- Joins a tail boom to the starboard end of an aircraft's centre wing, and fairs both.
- Datum: the flap hinge line at the boom's centre plane; x aft, y outboard, z up. The wing's end fills y -50 to 50.
- Main spar: box 40 x 72, centred at x -150, z 4.5, through the full width.
- Rear spar: 30 mm square at x 20, z 0, entering from inboard.
- Boom socket: tube 76 x 240. Its rear end is at x 190, z -40, and its axis rises aft by 1.5 degrees. Two M8 screws from above, 60 and 195 mm ahead of that end.
- Outer wing's rear pin: bush 12 x 15 at x 55, z 0, outboard face.
- Flap's hinge wire: 4 mm, at x 0, z 0; its tail reaches 8 mm into the outboard face.
- Cable plugs for wing and boom lie between the main spar and the socket. They are coupled outside, before wing or boom is pushed home.
- A separate nose piece covers everything ahead of x -185.
- Load: 332 N up or down, 2.6 m behind the socket's end.
- 30 a year, outdoors.

Two spars, a tilted tube and a pin meet inside one wing section, so I print the pod in PA12. Every seat then comes out in one piece at the right angle. Printing scatters by about 0.3 mm, so with only 0.1 mm for glue, spars, socket or bush might not go in. Every glued seat is therefore 0.6 mm over size, and is filled with thickened epoxy while a jig holds the parts.

The boom's moment is 332 x 2.6 = 860 N m. Spread along the 240 mm socket, it presses on the nylon with about 6 x 860,000 / (76 x 240²) = 1.2 MPa at the ends. But the tube ends 80 mm short of the main spar, and from there nylon alone carries the moment on. At the plugs' room it is 332 x 2.85 = 946 N m. The slab above the room, 100 x 11 mm, and the trough below it lie about 100 mm apart, so the slab bears 9.5 kN, or about 9 MPa, a fifth of what printed PA12 stands. The glue round the main spar passes on 332 x 2.94 = 976 N m, at 976,000 / (2 x 40 x 72 x 100) = 1.7 MPa.

The rear spar's seat is 20 mm deep. At that depth 3.0 mm of nylon remains between it and the boom's bore; 10 mm deeper, the two would break into each other.

A room 62 mm long and 56 mm high, open at both sides, takes the plugs. The M8 screws sit in 17 mm wells from above. Outboard there is a bore for the pin's bush.

The model, in CadQuery:

```python
"""Right boom pod."""

import math
import cadquery as cq


def sin(degrees):
    return math.sin(math.radians(degrees))


def cos(degrees):
    return math.cos(math.radians(degrees))


GLUE = 0.6  # printed seats are so much over size, for thickened epoxy
HINGE_X, WING_Z = 2290, 830
POD_HALF = 50
WING_ROOT = (-355, 185, 92, 8)  # the aerofoil: nose, tail, thickness, camber
BLUNT = 3  # trailing edges are cut back so far, to about 1 mm thick
BOOM_X, BOOM_Z, BOOM_RISE = 2480, 790, 1.5
POD = [(-470, 14, 6, 50, 2.2), (-420, 32, -22, 54, 2.4), (-340, 43, -42, 54, 2.6), (-240, 46, -49, 52, 2.7), (-120, 46, -49, 50, 2.7), (0, 45, -48, 48, 2.6)]


def spread(first, last, count):
    return [first + (last - first) * k / (count - 1) for k in range(count)]


def faired(rows):
    """A batten through the rows (station, sizes...): a function that gives the sizes at any station."""
    knots = [row[0] for row in rows]
    gaps = [b - a for a, b in zip(knots, knots[1:])]
    columns = []
    for values in list(zip(*rows))[1:]:
        bends = [0.0] * len(rows)
        for _ in range(40):
            for k in range(1, len(rows) - 1):
                kink = (values[k + 1] - values[k]) / gaps[k] - (values[k] - values[k - 1]) / gaps[k - 1]
                bends[k] = (6 * kink - gaps[k - 1] * bends[k - 1] - gaps[k] * bends[k + 1]) / (2 * (gaps[k - 1] + gaps[k]))
        columns.append((values, bends))

    def sizes(station):
        k = sum(knot <= station for knot in knots[1:-1])
        b = (station - knots[k]) / gaps[k]
        a = 1 - b
        return [a * v[k] + b * v[k + 1] + ((a**3 - a) * m[k] + (b**3 - b) * m[k + 1]) * gaps[k] ** 2 / 6 for v, m in columns]

    return sizes


def oval(half, high, full, turn):
    """Across and up on a superellipse; turn 0 is the crown, 90 and -90 the widest points."""
    reach = (abs(sin(turn)) ** full + abs(cos(turn)) ** full) ** (-1 / full)
    return half * reach * sin(turn), high * reach * cos(turn)


def block(xs, ys, zs):
    """A box between two values on each axis."""
    return cq.Workplane(origin=(xs[0], ys[0], zs[0])).box(xs[1] - xs[0], ys[1] - ys[0], zs[1] - zs[0], centered=False)


def oval_wire(sizes, x, less):
    """The section of faired rows at x, so much smaller all round."""
    half, low, high, full = sizes(x)
    shape = [oval(1, 1, full, turn) for turn in range(185, 545, 10)]
    points = [cq.Vector(x, y * (half - less), z * ((high - low) / 2 - less) + (low + high) / 2) for y, z in shape]
    return cq.Wire.assembleEdges([cq.Edge.makeSpline(points, periodic=True, parameters=list(range(len(points) + 1)))])


def capsule(rows, nose):
    """A solid through such rows; nose is the radius that rounds its front end."""
    sizes = faired(rows)
    first, last = rows[0][0], rows[-1][0]
    stations = [(last - first) * (1 - cos(turn)) / 2 for turn in spread(0, 180, 21)]
    drawn_in = [nose * math.exp(-math.sqrt(2 * s / nose) - 2 * s / nose) for s in stations]
    return cq.Solid.makeLoft([oval_wire(sizes, first + s, less) for s, less in zip(stations, drawn_in)])


def foil(nose, tail, thick, camber, t):
    """X and Z on a NACA four-digit thickness form, cambered ahead of the hinge. t: 0 at the nose, 1 and -1 at the tail."""
    u = t * t
    x = nose + (tail - nose) * u
    half = 5 * thick * (0.2969 * abs(t) - 0.126 * u - 0.3516 * u**2 + 0.2843 * u**3 - 0.1036 * u**4)
    ahead = min((x - nose) / -nose, 1)
    return x, math.copysign(1, t) * half + 6.75 * camber * ahead * (1 - ahead) ** 2


WIRE_D = 4
SPAR_X, SPAR_Z = -150, 4.5
SPAR_W = 40
SPAR_H = 72
DRAG_PIN_X = 55
DRAG_PIN_D = 10
DRAG_PIN_L = 18
BACK_SPAR_X = 20
BACK_SPAR_W = 30
BACK_SPAR_SEAT = 20
POD_BOOM = cq.Location((BOOM_X - HINGE_X, 0, BOOM_Z - WING_Z), (0, 1, 0), -BOOM_RISE)  # the boom's frame, as the pod sees it
POD_SPLIT = -185
SOCKET_D = 76
SOCKET_DEPTH = 240
BOOM_BOLT_XS = (-195, -60)
BOOM_BOLT_SEAT = 44.5


def pod_body():
    """The end of the centre wing with the boom's fairing under it."""
    last = math.sqrt(1 - BLUNT / (WING_ROOT[1] - WING_ROOT[0]))
    top = [foil(*WING_ROOT, t * last) for t in spread(1, 0, 25)]
    bottom = [foil(*WING_ROOT, t * last) for t in spread(0, -1, 25)]
    wing = (
        cq.Workplane("XZ", origin=(0, POD_HALF, 0))
        .spline(top, parameters=list(range(len(top))))
        .spline(bottom, parameters=list(range(len(bottom))))
        .close()
        .extrude(2 * POD_HALF)
    )
    return wing.union(cq.Workplane(obj=capsule(POD, nose=10).moved(POD_BOOM)))


def make_right_boom_pod():
    pod = pod_body().cut(block((-400, POD_SPLIT), (-60, 60), (-120, 80)))

    # spar seats
    pod = pod.cut(cq.Workplane(origin=(SPAR_X, 0, SPAR_Z)).box(SPAR_W + GLUE, 120, SPAR_H + GLUE))
    pod = pod.cut(
        cq.Workplane(origin=(BACK_SPAR_X, -POD_HALF, 0)).box(BACK_SPAR_W + GLUE, 2 * BACK_SPAR_SEAT + GLUE, BACK_SPAR_W + GLUE)
    )

    pod = pod.cut(block((-120, -58), (-60, 60), (-28, 28)))  # room for the plugs
    pod = pod.cut(block((-60, -18), (-60, POD_HALF - 5), (-2, 24)))
    pod = pod.cut(block((70, 112), (-60, POD_HALF - 5), (-2, 10)))
    pod = pod.cut(cq.Workplane("YZ", origin=(POD_SPLIT - 1, 0, -56)).circle(42 / 2).extrude(-110 - (POD_SPLIT - 1)))

    # boom socket
    socket = cq.Workplane(cq.Plane(POD_BOOM * cq.Location((0, 0, 0), (0, 1, 0), 90)))
    pod = pod.cut(socket.workplane(offset=1).circle((SOCKET_D + GLUE) / 2).extrude(-(SOCKET_DEPTH + 1)))
    pod = pod.cut(socket.circle(68 / 2).extrude(-(SOCKET_DEPTH + 72)))

    # boom bolts
    for x in BOOM_BOLT_XS:
        seat = cq.Workplane(cq.Plane(POD_BOOM * cq.Location((x, 0, BOOM_BOLT_SEAT))))
        pod = pod.cut(seat.circle(8.6 / 2).extrude(-12))
        pod = pod.cut(seat.workplane().circle(17 / 2).extrude(50, combine=False))

    pod = pod.cut(
        cq.Workplane("XZ", origin=(DRAG_PIN_X, POD_HALF, 0)).circle((DRAG_PIN_D + 2 + GLUE) / 2).extrude(DRAG_PIN_L + 1)
    )
    # for the tail of the flap's wire
    return pod.cut(cq.Workplane("XZ", origin=(0, POD_HALF, 0)).circle((WIRE_D + 4) / 2).extrude(10))


result = make_right_boom_pod()
```
